A pipette's top cap lets it hang on the index finger and carries the volume wheel. Sizes in mm: heights from the shelf that it stands on, distances from the wheel's axis.
- Shelf: 1.8 pilot holes 8.6 aside, 2.33 in front
- Nut: 9 sleeve on the axis; its rim clamps down at 6.8
- Wheel: 22 across, 11.7 bore, web from 5.5 to 6.65, turns freely
- Handle covers: rim at 2.6, falling 5° toward the front, 30 wide, from 19 in front to 20 behind; tabs 1.1 x 5.6 rise to 3.7, 13.3 aside, 2 behind
- Two charging contacts with leads: 1.4 pins, 8 long, pointing outward at 4.6, 16.5 behind; heads seat 16.3 from centre
- Finger 18 thick behind the handle, whose back is 17.4 behind the axis
- Lift of 30 N, 31 behind the axis
- Wiped with 70% ethanol
- 12,000 a year

Three jobs meet here: a bearing for the wheel, a hook for the finger and a seat for the charging contacts. One PC-ABS moulding does them all, and it's tough enough to be lifted by.

A hub 11.4 mm across stands on the shelf and rises 6.8 mm. The nut clamps the hub, not the wheel, which keeps 0.15 mm of room under the rim and 0.15 mm round the hub. The wheel sits in a 22.6 mm recess.

Two screws go through pads 3.4 mm thick. Their 1.8 mm heads end 0.3 mm below the wheel, which hides them.

The hook curves back and drops about 17 mm below the rim. At its tip it leaves 20 mm to the handle's back, enough for the finger. Its edge is rounded to a radius of 0.5 mm from one side round the tip to the other. Cut off level and left unrounded, the tip would be only 0.6 mm thick in the middle and run out to a sharp edge on both sides, where it could nick a glove or a finger. The rounding starts at a lip that drops 1 mm behind the covers and clears them by 0.2 mm.

At the contacts the cap widens to 33 mm. Holes of 1.388 mm grip the 1.4 mm pins, and a pocket underneath takes both leads. Slots for the covers' tabs have 0.1 mm of play on each side, so they hold the covers' top edges in place.

The model, in CadQuery:

```python
"""Cap. The shelf is at z = 240.2 and the wheel's axis at x = 0, y = -5; the front is toward -y."""

import math
import cadquery as cq

DRAFT = 0.6
LEAN = math.tan(math.radians(DRAFT))
CLEAR = 2.4
MODULE = 0.5
PINION_TEETH = 15
NUT_TEETH = 14
MESH_PLAY = 0.08
MOTOR_Y = -MODULE * (PINION_TEETH + NUT_TEETH) / 2 - MESH_PLAY
SEAM_Y = -3
HANDLE_TOP = 243
RIM_FALL = 5
TAB_T = 1.1
TAB_H = 0.9
TAB_ROOM = 0.55
TOP_TAB_X = 13.3
CAP = [(0, -23.3), (6, -22.6), (11, -19.3), (14, -13), (15.1, -3), (15.5, 4), (16.5, 11.5), (15, 17.5), (12, 24), (7.5, 30), (0, 32.5)]
CROWN = [(-26, 241.2, 3.5), (-19, 244.4, 4), (-12, 246.1, 3.4), (-5, 246.7, 2.2), (2, 247, 1.4), (9, 247, 0.6), (16, 246.1, 0.5), (23, 242.4, 0.8), (29, 236.4, 1), (35, 227.5, 1)]
HOOK = [(15.4, 241.8), (26, 235.5), (34.5, 222.5)]  # its underside, from a lip behind the covers to past the cap's outline
CONTACT_X = 16.3
CONTACT_Y = 11.5
CONTACT_Z = 244.8
CONTACT_D = 1.4
WHEEL_Y = -5
WHEEL_D = 22
WHEEL_Z = 245.7
SHELF_TOP, HUB_D, HUB_TOP = 240.2, 11.4, 247
CAP_SCREWS, CAP_SCREW_Z = [(-8.6, MOTOR_Y), (8.6, MOTOR_Y)], 243.6  # under the wheel
SLEEVE_D = 9


def mirrored(half, z):
    """A smooth closed outline from its right half."""
    points = half + [(-x, y) for x, y in half[-2:0:-1]]
    return cq.Wire.assembleEdges([cq.Edge.makeSpline([cq.Vector(x, y, z) for x, y in points], periodic=True)])


def under_cap():
    """All that lies under the cap: the covers' rims, then the hollow of the finger hook."""
    front, seam, rear = (-50, HANDLE_TOP - (SEAM_Y + 50) * math.tan(math.radians(RIM_FALL))), (SEAM_Y, HANDLE_TOP), (15.2, HANDLE_TOP - (15.2 - SEAM_Y) * LEAN)
    return (
        cq.Workplane("YZ")
        .moveTo(*HOOK[0])
        .spline(HOOK[1:], tangents=[(1, -0.1), (0.5, -1)], includeCurrent=True)
        .lineTo(50, HOOK[-1][1])
        .lineTo(50, 200)
        .lineTo(-50, 200)
        .lineTo(*front)
        .lineTo(*seam)
        .lineTo(*rear)
        .close()
        .extrude(100)  # in one piece, so that the hook has one edge to round
        .translate((-50, 0, 0))
    )


def cap_pockets():
    """For the covers' tabs and the contacts' wires"""
    low = HANDLE_TOP - 3
    wires = cq.Workplane("XY", origin=(-10, 8.5, low)).box(20, 4.5, CONTACT_Z + 0.9 - low, centered=False)
    tabs = (
        cq.Workplane("XY", origin=(0, 0, low))
        .pushPoints([(-TOP_TAB_X, SEAM_Y), (TOP_TAB_X, SEAM_Y)])
        .rect(TAB_T + 0.2, 5.7)
        .extrude(HANDLE_TOP + TAB_H + TAB_ROOM - low)
    )
    return wires.union(tabs)


def contact_holes():
    holes = (
        cq.Workplane("YZ", origin=(0, CONTACT_Y, CONTACT_Z))
        .circle((CONTACT_D - 0.012) / 2)
        .extrude(CONTACT_X, both=True)
    )
    for s in (-1, 1):
        holes = holes.union(
            cq.Workplane("YZ", origin=(s * CONTACT_X, CONTACT_Y, CONTACT_Z)).circle(1.3).extrude(s * 30)
        )
    return holes


sections = [
    cq.Workplane("XZ", origin=(0, y, 0))
    .moveTo(-18, top - fall)
    .threePointArc((0, top), (18, top - fall))
    .lineTo(18, 215)
    .lineTo(-18, 215)
    .close()
    .val()
    for y, top, fall in CROWN
]
plans = [mirrored([(x * (1 - h / 500), y * (1 - h / 500)) for x, y in CAP], HANDLE_TOP + h) for h in (-20, 7)]

cap = cq.Workplane(obj=cq.Solid.makeLoft(sections)).intersect(cq.Workplane(obj=cq.Solid.makeLoft(plans)))
cap = cap.faces(">Z").edges().fillet(0.8)
cap = cap.cut(under_cap())
cap = cap.edges("<Z").fillet(0.5)  # the hook's edge, beside the finger
cap = cap.cut(cq.Workplane("XY", origin=(0, WHEEL_Y, WHEEL_Z - 0.15)).circle((WHEEL_D + 0.6) / 2).extrude(5))

# this hub stands on the chassis, and the wheel runs on it
cap = cap.union(cq.Workplane("XY", origin=(0, WHEEL_Y, SHELF_TOP)).circle(HUB_D / 2).extrude(HUB_TOP - SHELF_TOP))

# a pad for two screws into the chassis
cap = cap.union(
    cq.Workplane("XY", origin=(0, MOTOR_Y, SHELF_TOP))
    .slot2D(math.dist(*CAP_SCREWS) + 5.6, 5.6)
    .extrude(CAP_SCREW_Z - SHELF_TOP, taper=-1)
)
cap = cap.cut(
    cq.Workplane("XY", origin=(0, WHEEL_Y, SHELF_TOP))
    .circle((SLEEVE_D + 0.35) / 2)
    .extrude(HUB_TOP - SHELF_TOP, taper=DRAFT)
)
for d, z in ((CLEAR, SHELF_TOP), (4.4, CAP_SCREW_Z)):
    cap = cap.cut(cq.Workplane("XY", origin=(0, 0, z)).pushPoints(CAP_SCREWS).circle(d / 2).extrude(6))

cap = cap.cut(cap_pockets()).cut(contact_holes())

result = cap
```
